Landing legs for a spraying drone lean 18° and stand between two fittings with 22.1 mm bores, whose floors lie 396.9 mm apart along the leg. Measured from the lower floor, a 4 mm spring pin crosses at 22 mm and M5 bolts at 80.5 and 376.9 mm, all parallel and square to the plane of the lean; the bolt at 80.5 mm also holds a cross tie. A 3 g landing puts 234 N on the foot and 6.6 N m of bending at the tie, in mud, stubble and pesticide, and 800 legs are needed a year.

The bores call for 22 mm outside, and what remains is the wall and the material. I take drawn 6061-T6 tube with a 1 mm wall, sawn to 396.9 mm, drilled in a jig and anodised.

The section modulus is 331 mm³, so 6.6 N m gives 20 MPa, and the direct load adds about 4 MPa over 66 mm². The alloy yields near 275 MPa, which leaves room for a crooked landing. A leg weighs about 71 g, so there is little to gain from a thinner wall that stones would dent.

All cross holes run square to the plane of the lean. There they cut the wall at the neutral axis of the bending, where it costs least. The bolt holes are 5.2 mm, close enough to locate, and the pin hole is 4 mm.

The part in CadQuery (millimetres):

```python
"""Leg."""

import cadquery as cq
from math import cos, radians

BOLT_FIT = {4: 4.2, 5: 5.2}  # cross bolts that also locate
SPRING_PIN_D = 4
ARM_Z = 441
PLATE = 1.9
DECK_GAP = 44
LOWER_TOP = ARM_Z - DECK_GAP / 2
LOWER_Z = LOWER_TOP - PLATE
SKID_Z = 13
LEG_LEAN = 18
LEG_D = 22
LEG_WALL = 1
LEG_REACH = (LOWER_Z - SKID_Z) / cos(radians(LEG_LEAN))
SOCKET_FLOOR = 17
SOCKET_BOLT = 37
TEE_FLOOR = 11
TEE_PIN = 33
LEG_L = LEG_REACH - SOCKET_FLOOR - TEE_FLOOR
RAIL_Z = 100
RAIL_UP = (RAIL_Z - SKID_Z) / cos(radians(LEG_LEAN))

LEG_BOLTS = (RAIL_UP, LEG_REACH - SOCKET_BOLT)
LEG_HOLES = [(TEE_PIN - TEE_FLOOR, SPRING_PIN_D)] + [(up - TEE_FLOOR, BOLT_FIT[5]) for up in LEG_BOLTS]
d = LEG_D
bore = LEG_D - 2 * LEG_WALL
length = LEG_L
holes = LEG_HOLES

part = cq.Workplane("XY").circle(d / 2).circle(bore / 2).extrude(length)
for height, size in holes:
    part = part.cut(cq.Workplane("XZ").center(0, height).circle(size / 2).extrude(d, both=True))

result = part
```
